When a robot's base or elbow joint overruns, a cast lug strikes a steel post. A soft cover on the post should take the sting out of light contacts and protect the lug's paint and edge.

- Both posts have a neck 17.96 mm across and 28 mm long, above a collar 24 mm across. One is waisted near its foot.
- The lug meets the top 12 mm of the neck at the base, and the top 10 mm at the elbow.
- At the joints' peak torque the lug pushes with 8.6 kN at the base and 7.5 kN at the elbow. The post is sized to carry this.
- The cover must be under 31 mm across, or the elbow's lug touches it within the working travel.
- Oil, grit and workshop temperatures.
- It is renewed along with a bent post.
- 2,000 a year, two per robot.

A plain ring does this job, so I take polyurethane tube and saw it to length. It needs no mould, and a spare is cheap. Polyurethane resists oil and abrasion better than most rubbers.

The bore is 18 mm, which slips over the 17.96 mm neck and is glued there. The length is 28 mm, the whole neck, so the sleeve stands on the collar and can't slide down out of the lug's way.

The outside is 28 mm. That leaves a 5 mm wall, and keeps 3 mm below the limit at which the elbow would touch early.

At peak torque the mean pressure on the base sleeve is 8,600 / (12 × 18) = 40 MPa. The sleeve is squeezed hard there and can't be counted on to absorb a real overrun. The post does that, and the sleeve only softens first contact.

The model, in CadQuery:

```python
"""Stop sleeve."""

import cadquery as cq

BORE = 18
OUTSIDE = 28
WIDE = 28

result = cq.Workplane("XY").circle(OUTSIDE / 2).circle(BORE / 2).extrude(WIDE)
```
